Fitters reach a robot's hoses and plugs through an opening in the side of its aluminium hull. Design its cover; 10 a year.

Datum: the opening's centre; +x to the rear, +y up, in mm.
- Opening: 230 long, 120 high, its lower rear corner cut off by 50.
- A rubber seal, 1 mm thick when squeezed, lies under the whole cover.
- Tyres of 180 mm radius turn 8 mm outside the hull, about (230, -195) and (-365, -210). The cover comes off with the wheels on, so a key must reach every screw.
- The deck's joint lies at y = 85. The holes of the deck's M5 screws go down inside the hull's side to y = 70, every 66 mm from x = -211 to 119.
- A latch on the hull begins at x = 164, just under the deck's joint.
- A name plate, 350 x 68 with round ends, sits on the cover, centred at (-32, 18). Its two M4 screws, 326 apart, pass through into the hull.
- Rain and spray, no immersion.

The name plate, not the opening, sets the length. To lie flat it needs at least 350 mm of cover; 390 mm, from x = -227 to 163, leaves 20 mm beyond each of its ends and stops 1 mm short of the latch. The height of 164 mm laps the opening by 22 mm above and below, and stays 3 mm under the deck's joint.

The rear tyre would hide the lower rear corner, so that is cut off by 73 mm. Nine 5.5 mm holes for M5 screws go round the edge; three of the upper four lie midway between the deck's screws, and the rearmost lies 29 mm behind the last of them. The one nearest to a tyre's centre is 197 mm away, 17 mm outside the tread, so a straight key reaches it. Two 4.5 mm holes let the name plate's screws through.

It is 2 mm 5052-H32, laser cut flat and painted. With no fold it lies evenly on the seal, and it is the same metal family as the hull. The widest gap between screws is 132 mm, on the upper edge. Whether the seal stays tight there is to be tested with a hose.

The model, in OpenSCAD:

```openscad
// Hatch cover. The origin is the middle of its inner face, 32 mm ahead of the opening's centre; x to the rear, y up, z outward.

$fn = 96;

SIDES = [-1, 1];
CLEARANCE_M4 = 4.5;  // ISO 273, medium
CLEARANCE_M5 = 5.5;
NAME_L = 350;
HATCH_COVER = [390, 164, 2];
HATCH_COVER_CORNER = 73;
HATCH_COVER_RADIUS = 8;
NAME_Z = 408;
HATCH_Z = 390;
HULL_NAME_SPOTS = [for (s = SIDES) [s * (NAME_L - 24) / 2, NAME_Z - HATCH_Z]];
HATCH_SPOTS = [
    for (x = [-146, -14, 52, 180]) [x, 72],
    for (x = [-146, -61, 24, 108]) [x, -72],
    [180, 0]
];
eps = 0.01;

module bore(spots, diameter, depth) {
    for (p = spots)
        translate([p[0], p[1], -eps])
            cylinder(d = diameter, h = depth + 2 * eps);
}

module hatch_outline(length, high, corner, radius) {
    x = length / 2;
    y = high / 2;
    offset(r = radius)
        offset(delta = -radius)
            polygon([[-x, -y], [x - corner, -y], [x, corner - y], [x, y], [-x, y]]);
}

difference() {
    linear_extrude(HATCH_COVER[2])
        hatch_outline(HATCH_COVER[0], HATCH_COVER[1], HATCH_COVER_CORNER, HATCH_COVER_RADIUS);

    // Clearance holes for the screws of the hatch and of the name plate
    bore(HATCH_SPOTS, CLEARANCE_M5, HATCH_COVER[2]);
    bore(HULL_NAME_SPOTS, CLEARANCE_M4, HATCH_COVER[2]);
}
```
